The spray drum of a pipe crawler is a tube with a motor inside. Its rear end needs a sealed ring that carries a removable service cover.
- Tube: Ø96 outside, Ø90 inside. Six M4 countersunk screws come through it 8 mm from its end, at 30° and every 60° on.
- Cover: flat, bedded on the ring's rear face in flange sealant and held by six M3 screws on an 80 mm circle, at 0° and every 60° on.
- The motor's plug sockets reach 32.4 mm from the axis, starting 20 mm inside the tube. Plugs must go in and out through the ring.
- Seal to use: O-ring 86.5 × 2.
- Hosed down, IP65.
- 20 a year.

Everything here is round, so the ring is turned from 6061 tube, with its threads cut in a jig.

The bore is 68 mm, which passes the plug sockets by 1.6. A lip 2 mm thick and 92 across stops against the tube's end, and the spigot reaches 19 mm in, just short of the sockets.

The O-ring's groove lies 14 mm in, beyond the M4 screws, so water that creeps past a screw is still outside the seal. At 1.6 deep to the tube's bore it squeezes the 2 mm cord by a fifth.

The M4 threads are blind and leave about 2 mm of wall. They sit 30° away from the M3 threads in the rear face, so the two sets of holes cannot meet.

CAD program (CadQuery, mm):

```python
"""Rear cap."""

import cadquery as cq

GROOVE_W = 2.65
DRUM_R = 48
SHELL_R = 45
SHELL_ROW = 8
CAP_BACK = -2
CAP_SPIGOT = 19
CAP_GROOVE = 14
REAR_COVER_PCD = 80
PITCH = {3: 0.5, 4: 0.7}

SPIGOT_R, RING_FLOOR_R = SHELL_R - 0.03, SHELL_R - 1.6
CAP_BORE_R = 34


def half_section(points):
    """A piece turned about Z from its (radius, z) outline."""
    return cq.Workplane("XZ").polyline(points).close().revolve(360, (0, 0), (0, 1))


def tapped(size, depth):
    """Cutter for a blind tapped hole, running along +Z from the origin."""
    r, drill_r = size / 2, (size - PITCH[size]) / 2
    deep = depth + 1.6 * PITCH[size]
    return half_section([
        (0, 0),
        (r, 0),
        (r, depth),
        (drill_r, depth),
        (drill_r, deep),
        (0, deep + 0.6 * drill_r),
    ])


cap = half_section([
    (CAP_BORE_R, CAP_BACK),
    (DRUM_R - 2, CAP_BACK),
    (DRUM_R - 2, 0),
    (SPIGOT_R, 0),
    (SPIGOT_R, CAP_GROOVE),
    (RING_FLOOR_R, CAP_GROOVE),
    (RING_FLOOR_R, CAP_GROOVE + GROOVE_W),
    (SPIGOT_R, CAP_GROOVE + GROOVE_W),
    (SPIGOT_R, CAP_SPIGOT),
    (CAP_BORE_R, CAP_SPIGOT),
])
cap = cap.faces("<Z").edges(cq.selectors.RadiusNthSelector(0)).chamfer(0.5)
cap = cap.faces("<Z").edges(cq.selectors.RadiusNthSelector(-1)).chamfer(1)
cap = cap.faces(">Z").edges(cq.selectors.RadiusNthSelector(0)).chamfer(0.5)
cap = cap.faces(">Z").edges(cq.selectors.RadiusNthSelector(-1)).chamfer(0.6)

# Shell screws, radially inward from the spigot
shell_thread = tapped(4, 6.6).rotate((0, 0, 0), (0, 1, 0), -90).val()
shell_threads = (
    cq.Workplane("XY", origin=(0, 0, SHELL_ROW))
    .polarArray(SPIGOT_R, 30, 360, 6)
    .eachpoint(lambda loc: shell_thread.moved(loc), useLocalCoordinates=True)
)

# Rear cover screws, from the back
cover_thread = tapped(3, 7.5).val()
cover_threads = (
    cq.Workplane("XY", origin=(0, 0, CAP_BACK))
    .polarArray(REAR_COVER_PCD / 2, 0, 360, 6)
    .eachpoint(lambda loc: cover_thread.moved(loc), useLocalCoordinates=True)
)

result = cap.cut(shell_threads).cut(cover_threads)
```
